A small contest robot carries its battery flat on a circuit board, and the battery must stay put when the robot hits a wall. Design what holds it. Datum: the battery's centre, on the board's top face.
- Battery: 30 wide, 55 long, 10 mm high, 28 g, soft-cased.
- Board: 1.6 mm thick, with four 2.1 mm holes at ±10 across and ±24 along.
- A strap 10 wide and 0.8 mm thick goes over the battery and down through board slots 1.6 × 11 mm, centred 15.4 mm to each side.
- Five leads leave the rear end in a band 8.5 mm wide, centred 8.5 mm right of the middle and 7.5 mm above the battery's underside.
- Crash load: 28 N forwards.
- Room: 33 mm between sockets at the sides, 30 mm ahead of the datum, 16.5 mm in height.
- One a year.

The strap holds the battery down, so this part has to stop it sliding. I print it in PA12: one piece needs no tooling, and the pegs come with it.

The end walls are 2 mm thick and as high as the battery, so a soft pack bears on its whole front face. With 28 N acting 5 mm above the floor, a wall sees 140/(32.4 × 2²/6) = 6.5 MPa. The side walls are only 1 mm, to fit between the sockets at 32.4 mm overall. They drop to 3 mm kerbs along the middle and rise at 45° towards the corners, where they brace the end walls.

Four 2 mm pegs, 1.4 mm long, carry the load into the board at 28/12.6 = 2.2 MPa and end inside its thickness. The sides are cut away for 11 mm at the strap. A notch 10 wide and 6 mm deep in the rear wall passes the leads. The pocket has 0.2 mm of play all round.

The model, in FreeCAD:

```python
"""Battery tray. Its end walls take the pack's whole face in a crash, and its pegs lead the blow into the chassis."""

import FreeCAD as App
import Part
from FreeCAD import Vector

LEAD_IN = 0.3
PEG_D = 2
PEG_L = 1.4
BATTERY_W = 30
BATTERY_L = 55
BATTERY_H = 10
TRAY_FLOOR, TRAY_SIDE, TRAY_END, TRAY_PLAY, TRAY_CORNER, TRAY_KERB = 0.8, 1, 2, 0.2, 9, 3
TRAY_PEGS, LEAD_NOTCH, LEAD_NOTCH_X = (20, 48), (10, 6), -8.5
STRAP_SLOT = (1.6, 11)


def both_sides(x, y):
    return [(x, y), (-x, y)]


def box_on(x, y, z, length, width, height):
    """Stands on z, centred on x and y."""
    return Part.makeBox(length, width, height, Vector(x - length / 2, y - width / 2, z))


def peg():
    """Hangs from z = 0."""
    pin = Part.makeCylinder(PEG_D / 2, PEG_L, Vector(0, 0, -PEG_L))
    return pin.makeChamfer(LEAD_IN, [e for e in pin.Edges if e.CenterOfMass.z < -PEG_L + 0.01])


room_w, room_l, height = BATTERY_W + 2 * TRAY_PLAY, BATTERY_L + 2 * TRAY_PLAY, TRAY_FLOOR + BATTERY_H
tray = box_on(0, 0, 0, room_w + 2 * TRAY_SIDE, room_l + 2 * TRAY_END, height)
tray = tray.cut(box_on(0, 0, TRAY_FLOOR, room_w, room_l, BATTERY_H))
tray = tray.makeChamfer(1, [
    e for e in tray.Edges
    if e.CenterOfMass.z > height - 0.01
    and abs(e.CenterOfMass.x) < 0.01
    and abs(e.CenterOfMass.y) < room_l / 2 + 0.01
])

top_y = (room_l - TRAY_CORNER / 2) / 2
kerb_y = top_y - (height - TRAY_KERB)
side_opening = Part.Face(Part.makePolygon([
    Vector(-room_w, -top_y, height),
    Vector(-room_w, -kerb_y, TRAY_KERB),
    Vector(-room_w, kerb_y, TRAY_KERB),
    Vector(-room_w, top_y, height),
    Vector(-room_w, -top_y, height),
])).extrude(Vector(2 * room_w, 0, 0))
tray = tray.cut(side_opening)

for x, y in both_sides(BATTERY_W / 2 + STRAP_SLOT[0] / 2, 0):
    tray = tray.cut(box_on(x, y, 0, 2 * STRAP_SLOT[0], STRAP_SLOT[1], height))
tray = tray.cut(box_on(LEAD_NOTCH_X, room_l / 2, height - LEAD_NOTCH[1], LEAD_NOTCH[0], 2 * TRAY_END, LEAD_NOTCH[1]))

pegs = [
    peg().translated(Vector(x, y, 0))
    for y in (-TRAY_PEGS[1] / 2, TRAY_PEGS[1] / 2)
    for x, y in both_sides(TRAY_PEGS[0] / 2, y)
]
tray = tray.multiFuse(pegs).removeSplitter()

result = tray
Part.show(result)
```
